- Front of a small robot's wrist: it joins the last motor and its reducer to the tilting barrel.
- Datum: wrist centre, z toward the tool, x along the tilt axis.
- Barrel: Ø68 along x. Through it come four M3 screws at (±9, ±26), ending at z 32, and two Ø4 dowels at (0, ±26), ending at z 29.
- Motor: 40 square, face at z 32, pilot Ø30, four M4 on Ø46.
- Reducer: Ø55 flange, face at z 45, six M3 at radius 24.5. A set screw in its hub at z 40.5 needs a key from the −y side.
- A Ø54 flange turns from z 68.5 on, and needs a visible zero mark at +y.
- Room: 76 wide along x, 115 radius about the tilt axis.
- Load: 150 N at z 82, any direction.
- Three a year, on show.

Motor and reducer must share one axis, so I turn the nose from 6061 with a Ø30 bore for the motor's pilot and a Ø55 bore for the reducer. A web between them, 13 mm thick and 11 mm where the saddle cuts deepest, takes both sets of threads. The wall round the reducer is 6.5 mm, for Ø68 outside; behind z 38 it steps down to Ø64.

The back is a saddle that fits the Ø68 barrel. The pull makes 150 × 0.082 = 12.3 N·m about the wrist centre, which saddle, screws and dowels carry together. A drill would wander on the curved saddle, so all rear holes are made while the back is still flat at z 16; a ball mill cuts the saddle afterwards. One dowel has a slot, to take up error in their distance.

A 41.5 mm square recess lets the motor in from behind. A Ø4 side hole admits the key. A lug 26 mm wide, milled at +y, marks zero. Tumbling and white paint finish it.

CAD program (CadQuery, mm):

```python
"""Wrist nose."""

import math
import cadquery as cq

PITCH = {3: 0.5, 4: 0.7}
LEAD_IN = 0.5
DOWEL_TRAVEL, DOWEL_PLAY = 1, 0.02  # a dowel that only clocks a piece enters a slot: along it, and across it
REAM_STOCK = 0.2


def polar(radius, angle):
    return radius * math.cos(math.radians(angle)), radius * math.sin(math.radians(angle))


def pattern(radius, count, start=0.0):
    return [polar(radius, start + 360 * k / count) for k in range(count)]


def corners(x, y):
    return [(i * x, j * y) for i in (1, -1) for j in (1, -1)]


MOTOR_SQUARE, MOTOR_PILOT, MOTOR_CIRCLE, MOTOR_SCREW = 40, 30, 46, 4  # 40 mm servo flange
WAVE_FLANGE_D = 55
WAVE_HUB = (16, 9)
WAVE_BOLTS = pattern(24.5, 6)
WRIST_D = 68
NOSE_ROOT, NOSE_D, NOSE_BACK, NOSE_STEP, NOSE_FRONT = 64, 68, 16, 38, 73
LUG_WIDTH, LUG_TOP, LUG_BLEND = 26, 39, 5.5
NOSE_MOTOR_Z, NOSE_UNIT_Z, NOSE_SPOT = 32, 45, 27
MOTOR_ROOM, MOTOR_ROOM_R = MOTOR_SQUARE + 1.5, 6.2
NOSE_BOLTS, NOSE_DOWELS, NOSE_DOWEL, NOSE_DOWEL_FOOT = corners(9, 26), [(0, 26), (0, -26)], (4, 20), 9
KEY_HOLE = 4
NOSE_DOWEL_TOP = NOSE_DOWEL_FOOT + NOSE_DOWEL[1] + 0.5


def drilled(size, at, z, depth, way=1):
    """Holes from the face at z; way = 1: they open toward +z."""
    return cq.Workplane("XY", origin=(0, 0, z)).pushPoints(at).circle(size / 2).extrude(-way * depth)


def tapped(size, at, z, depth, way=1):
    core = drilled(size - PITCH[size], at, z, depth + 2 * PITCH[size], way)
    return drilled(size, at, z, depth, way).union(core)


front = (
    cq.Workplane("XY", origin=(0, 0, NOSE_STEP))
    .circle(NOSE_D / 2)
    .extrude(NOSE_FRONT - NOSE_STEP)
    .union(
        cq.Workplane("XY", origin=(0, 0, NOSE_STEP))
        .box(LUG_WIDTH, LUG_TOP, NOSE_FRONT - NOSE_STEP, centered=(True, False, False))
    )
)
front = front.edges("|Z").filter(lambda e: 1 < e.Center().y < LUG_TOP - 1).fillet(LUG_BLEND)
front = front.edges("|Z and >Y").fillet(2)

root = (
    cq.Workplane("XY", origin=(0, 0, NOSE_BACK))
    .circle(NOSE_ROOT / 2)
    .extrude(NOSE_STEP - NOSE_BACK)
    .edges("<Z")
    .chamfer(LEAD_IN)
)

bore = (
    cq.Workplane("XZ")
    .polyline([
        (0, NOSE_BACK),
        (MOTOR_PILOT / 2, NOSE_BACK),
        (MOTOR_PILOT / 2, NOSE_UNIT_Z - LEAD_IN),
        (MOTOR_PILOT / 2 + LEAD_IN, NOSE_UNIT_Z),
        (WAVE_FLANGE_D / 2, NOSE_UNIT_Z),
        (WAVE_FLANGE_D / 2, NOSE_FRONT - LEAD_IN),
        (WAVE_FLANGE_D / 2 + LEAD_IN, NOSE_FRONT),
        (0, NOSE_FRONT),
    ])
    .close()
    .revolve(360, (0, 0, 0), (0, 1, 0))
)

motor_room = (
    cq.Workplane("XY", origin=(0, 0, NOSE_BACK))
    .box(MOTOR_ROOM, MOTOR_ROOM, NOSE_MOTOR_Z - NOSE_BACK, centered=(True, True, False))
    .edges("|Z")
    .fillet(MOTOR_ROOM_R)
)

part = front.union(root).cut(bore).cut(motor_room)

# unit, motor and barrel screws
part = part.cut(tapped(3, WAVE_BOLTS, NOSE_UNIT_Z, 6))
part = part.cut(tapped(MOTOR_SCREW, pattern(MOTOR_CIRCLE / 2, 4, 45), NOSE_MOTOR_Z, 6, -1))
part = part.cut(drilled(6, NOSE_BOLTS, NOSE_BACK, NOSE_SPOT - NOSE_BACK, -1))
part = part.cut(tapped(3, NOSE_BOLTS, NOSE_SPOT, 7, -1))

# dowel, and the slot whose flanks clock the piece
dowel_depth = NOSE_DOWEL_TOP - NOSE_BACK
part = part.cut(drilled(NOSE_DOWEL[0], NOSE_DOWELS[:1], NOSE_BACK, dowel_depth, -1))
part = part.cut(drilled(NOSE_DOWEL[0] - REAM_STOCK, NOSE_DOWELS[:1], NOSE_BACK, dowel_depth + 1, -1))
slot_width = NOSE_DOWEL[0] + DOWEL_PLAY
part = part.cut(
    cq.Workplane("XY", origin=(0, 0, NOSE_BACK))
    .pushPoints(NOSE_DOWELS[1:])
    .slot2D(DOWEL_TRAVEL + slot_width, slot_width, 90)
    .extrude(dowel_depth)
)

# key hole, from -y toward the axis
part = part.cut(
    cq.Workplane("XZ", origin=(0, -NOSE_D / 2, NOSE_UNIT_Z - WAVE_HUB[1] / 2))
    .circle(KEY_HOLE / 2)
    .extrude(-((NOSE_D - MOTOR_PILOT) / 2 + 1))
)

# saddle on the wrist barrel
part = part.cut(cq.Workplane("YZ").circle(WRIST_D / 2).extrude(NOSE_D, both=True))

result = part
```
